Two parallel stainless tubes, 18 mm outside and 294 mm apart between centres, carry a patient's thigh in a therapy machine. Join them with one cross member, square to both. Datum is the point midway between the tubes, at their centre height.

In normal use both sides share the load. If a nurse leaves one side's length clamp open, about 285 N along that tube must cross to the other through your piece. It must not break then.

The thigh's support hangs above the middle, so keep away from it there. A sensor lead passes close beneath near one tube, so don't drop at the ends. The finished frame is polished, and it is wiped with disinfectant. 2,000 a year.

The open clamp sets the size. With both ends held, 285 N acts on half the 276 mm between the tubes: 39 N m at each weld. A solid 12 mm rod has 170 mm³ and reaches 231 MPa. That can leave a slight bend in 304, but is far from breaking it. A 12 × 1.5 mm tube would reach 339 MPa, so I take the solid rod.

The rod leaves each tube at 4° downward and turns through 8° at the middle on an 80 mm radius. It drops almost nothing near the tubes, where the lead passes, and about 10 mm at the middle, where the thigh needs room.

One bend on a rod bender makes the shape. Both ends are then milled to an 18 mm hollow, so they fit the tubes without gaps and set the spacing in the weld jig. Stainless 304 welds to the tubes and polishes with them.

CAD program (CadQuery, mm):

```python
"""Thigh brace, about the point midway between the tubes: x across, y down, z along the tubes."""

import math
import cadquery as cq

SIDE = 147
TUBE_D = 18
BRACE_D = 12
BRACE_SWEEP = 4
BRACE_R = 80
BRACE_END = 142


def sin(degrees):
    return math.sin(math.radians(degrees))


def cos(degrees):
    return math.cos(math.radians(degrees))


BRACE_LEG = (BRACE_END - BRACE_R * sin(BRACE_SWEEP)) / cos(BRACE_SWEEP)

bend_x = BRACE_R * sin(BRACE_SWEEP)
bend_y = BRACE_LEG * sin(BRACE_SWEEP)
crown_y = bend_y + BRACE_R * (1 - cos(BRACE_SWEEP))

brace_path = (
    cq.Workplane("XY")
    .moveTo(-BRACE_END, 0)
    .lineTo(-bend_x, bend_y)
    .threePointArc((0, crown_y), (bend_x, bend_y))
    .lineTo(BRACE_END, 0)
)

rod_end = cq.Plane(
    origin=(-BRACE_END, 0, 0),
    xDir=(0, 0, 1),
    normal=(cos(BRACE_SWEEP), sin(BRACE_SWEEP), 0),
)

tubes = (
    cq.Workplane("XY")
    .pushPoints([(-SIDE, 0), (SIDE, 0)])
    .circle(TUBE_D / 2)
    .extrude(3 * BRACE_D / 2, both=True)
)

brace = cq.Workplane(rod_end).circle(BRACE_D / 2).sweep(brace_path).cut(tubes)

result = brace
```
